- Holds a worm gear motor over a door crank. 2,000 a year, two in each robot.
- Datum: the motor's shaft axis; heights from the cabinet plate under the crank.
- Three spacers, 8 in diameter with M4 screws, end at height 20. They stand at (-11, 27), (-45, -32) and (26, -42). The first is also the crank's stop, with the doors shut and open.
- Gear motor above, 0.4 kg, shaft pointing down: a gearbox that covers x ±20, y -40 to 18; four M4 threads at x ±15, y -35 and 13; a boss 13 in diameter and 1 high; a shaft 8 in diameter and 15 long.
- The shaft enters a hub whose top is at 19.5, and needs at least 8 of grip.
- Crank pins sweep under this part at radius 36, passing (-15, -35). Their heads are 10 across and reach height 17.9.
- Torque up to 3.5 N m.

The spacers and the motor are both flat seats, so a flat plate joins them: 5052 aluminium, 4.76 thick, laser-cut and tumbled.

The shaft limits the thickness. With 4.76 of plate and 0.5 of air, 9.7 of its 15 mm enters the hub; a plate over 6.5 would leave less than the 8 asked.

The motor's screws come from below, where a crank pin's head passes with 2.1 free. A button head on an M4 is 2.2 high and would be hit, so all four holes are countersunk.

The middle hole is 14, which clears the motor's boss. The outline is a six-sided shape drawn round the three spacers and the gearbox, with corners of radius 5. The 3.5 N m reaches the spacers 29 to 55 from the shaft, so each sees at most about 120 N from the plate. The first also stops the crank, 27 from the shaft, which pushes it the other way with up to 130 N.

The part in CadQuery (millimetres):

```python
"""Motor plate. About the motor's shaft, with z = 0 on the plate's underside, which lies at the brief's height 20."""

import math
import cadquery as cq

WALL = 3  # mouldings and plastic sheet
PLATE = 4.76
CLEAR = {3: 3.4, 4: 4.5, 5: 5.5, 6: 6.6}  # clearance holes by thread
SINK = 2.24  # ISO 10642 head over its thread
HALF, FRONT, CORNER = 225, 215, 50
DOOR_GAP = 2
DRUM_R = CORNER - WALL - DOOR_GAP  # radius of each door's round corner, about the door's pivot
PIVOT_X, PIVOT_Y, DOOR_SWING = FRONT - DRUM_R, HALF - CORNER, 90
THROW, LEVER_L, LEVER_ANGLE, CRANK_ANGLE = 36, 45, 135, 90
SPACER_D = 8
CRANK_W = 14
TIP_SHUT, TIP_OPEN = ((PIVOT_X + LEVER_L * math.cos(math.radians(a)), PIVOT_Y + LEVER_L * math.sin(math.radians(a))) for a in (LEVER_ANGLE, LEVER_ANGLE + DOOR_SWING))  # the end of the lever on the left door's pivot, with the door shut and open; a link joins it to the crank
CRANK_X = TIP_OPEN[0]
LINK_L = math.dist((CRANK_X, THROW), TIP_SHUT)
CRANK_OPEN = math.degrees(math.asin((THROW ** 2 + TIP_OPEN[1] ** 2 - LINK_L ** 2) / (2 * THROW * TIP_OPEN[1])))
CRANK_SWING = CRANK_ANGLE - CRANK_OPEN
MOTOR_HOLES = [(x, y) for x in (-15, 15) for y in (-35, 13)]  # about its shaft
STOP_OFFSET = (CRANK_W + SPACER_D) / 2
MOTOR_POSTS = [(-STOP_OFFSET, STOP_OFFSET * math.tan(math.radians(CRANK_SWING / 2))), (-45, -32), (26, -42)]  # about the shaft; the first stops the crank, shut and open

(ax, ay), (bx, by), (cx, cy) = MOTOR_POSTS
plate = (
    cq.Workplane("XY")
    .polyline([(23, 21), (ax + 5, ay + 7), (ax - 6, ay + 7), (bx - 7, by + 5), (bx - 7, by - 6), (cx + 7, cy - 8)])
    .close()
    .extrude(PLATE)
    .edges("|Z")
    .fillet(5)
)
plate = (
    plate.faces(">Z")
    .workplane(origin=(0, 0, 0))
    .hole(14)
    .pushPoints(MOTOR_POSTS)
    .hole(CLEAR[4])
)
# holes for ISO 10642 screws, sunk from below; y runs backwards on the underside
plate = (
    plate.faces("<Z")
    .workplane(origin=(0, 0, 0))
    .pushPoints([(x, -y) for x, y in MOTOR_HOLES])
    .cskHole(CLEAR[4], SINK * 4, 90)
)

result = plate
```
